Job: the bottom rail of a doll cradle's long side. It carries the bed's base and the feet of four spindles, and is glued up with them and a top rail before the side meets its posts. Yearly need: 4,000.

Datum: the rail's mid-length, on the line between the post axes; x along the bed, y into it, z up. Post faces are at x = ±230, each with an upright round-ended mortise 7 x 15 mm, 4.5 deep, centred at z = -5, which stays dry. A 4 mm wood screw comes through each post at z = 7 and reaches 30 mm past its face. The spindles are 7.9 mm in diameter, at x = ±47.5 and ±142.5, with their lower ends at z = 4. The 4 mm base has its underside at z = -8.5 and its edge at y = 3.3, give or take 0.8.

Loads: 50 N from the base; 90 N sideways at any spindle.

Since the joint to the post stays dry, the screw does the pulling, and the wood locates the rail and helps to carry it. A stub tenon 4 mm long, 0.2 mm smaller than its mortise, sets the height and stops the rail turning. The screw gets a 2.8 mm pilot, 33 mm deep, above the stub.

The section is 15 x 27 mm. Its height holds a 10 mm deep spindle hole, 7.4 mm of solid wood, the 4.6 mm groove for the base and a 5 mm lip. Pulled sideways with 90 N at an inner spindle, the rail sees about 12 MPa at the hole, which is easy for maple.

It is cut from moulded strip, 460 mm between the shoulders, with the 5 mm deep groove running through and the four long outer edges chamfered 1.5 mm. One jig bores the four 8 mm holes, so their pitch of 95 mm repeats from rail to rail. Oil goes on after gluing.

The model, in CadQuery:

```python
"""Lower side rail."""

import cadquery as cq

LENGTH = 500
POST = 20
RAIL_T, RAIL_H, RAIL_CHAMFER = 15, 27, 1.5
SIDE_L = LENGTH - 2 * POST
TENON_T, TENON_H, TENON_Z = 7, 15, -5  # section of every round-ended mortise; its height from the middle of the rail
STUB_L, DRY_FIT = 4, 0.2  # the side rails' stub tenons go in dry, and carry and locate them beside the screws
LEAD_IN = 0.5
SIDE_PITCH = 95
SIDE_SPINDLES = [SIDE_PITCH * (k - 1.5) for k in range(4)]
SOCKET_D, SOCKET_DEPTH = 8, 10  # the spindles are glued into blind holes
GROOVE_W, GROOVE_DEPTH, GROOVE_LIP = 4.6, 5, 5  # grooves for the base
GROOVE_Z = GROOVE_LIP + (GROOVE_W - RAIL_H) / 2  # from the middle of its rail
SCREW_Z = 7  # from the middle of a side rail: the screw passes above the tenons
PILOT_D = 2.8
PILOT_DEPTH = 33


def tenons(shoulders, length, fit):
    """The tenons at both ends of a rail along x"""
    return (
        cq.Workplane("YZ", origin=(shoulders / 2, 0, TENON_Z))
        .slot2D(TENON_H - fit, TENON_T - fit, 90)
        .extrude(length)
        .faces(">X")
        .edges()
        .chamfer(LEAD_IN)
        .mirror("YZ", union=True)
    )


def rail_bar(shoulders, tenon, fit, grooved=True):
    """A tenoned rail along x, chamfered on its four long edges. Its inner face is +y."""
    bar = (
        cq.Workplane("XY")
        .box(shoulders, RAIL_T, RAIL_H)
        .edges("|X")
        .chamfer(RAIL_CHAMFER)
        .union(tenons(shoulders, tenon, fit))
    )
    if grooved:
        groove = cq.Workplane("XY", origin=(0, (RAIL_T - GROOVE_DEPTH) / 2, GROOVE_Z)).box(
            shoulders + 2 * tenon, GROOVE_DEPTH, GROOVE_W
        )
        bar = bar.cut(groove)
    return bar


def sockets(places, z):
    """Where the spindles enter a rail: its top face (z > 0) or its underside."""
    return (
        cq.Workplane(cq.Plane(origin=(0, 0, z), xDir=(1, 0, 0), normal=(0, 0, z)))
        .pushPoints([(x, 0) for x in places])
        .circle(SOCKET_D / 2)
        .extrude(-SOCKET_DEPTH)
    )


def rail_pilots():
    """Where the screws enter both shoulders of a side rail"""
    return (
        cq.Workplane("YZ", origin=(SIDE_L / 2, 0, SCREW_Z))
        .circle(PILOT_D / 2)
        .extrude(-PILOT_DEPTH)
        .mirror("YZ", union=True)
    )


lower = True

rail = (
    rail_bar(SIDE_L, STUB_L, DRY_FIT, grooved=lower)
    .cut(sockets(SIDE_SPINDLES, RAIL_H / 2 if lower else -RAIL_H / 2))
    .cut(rail_pilots())
)

result = rail
```
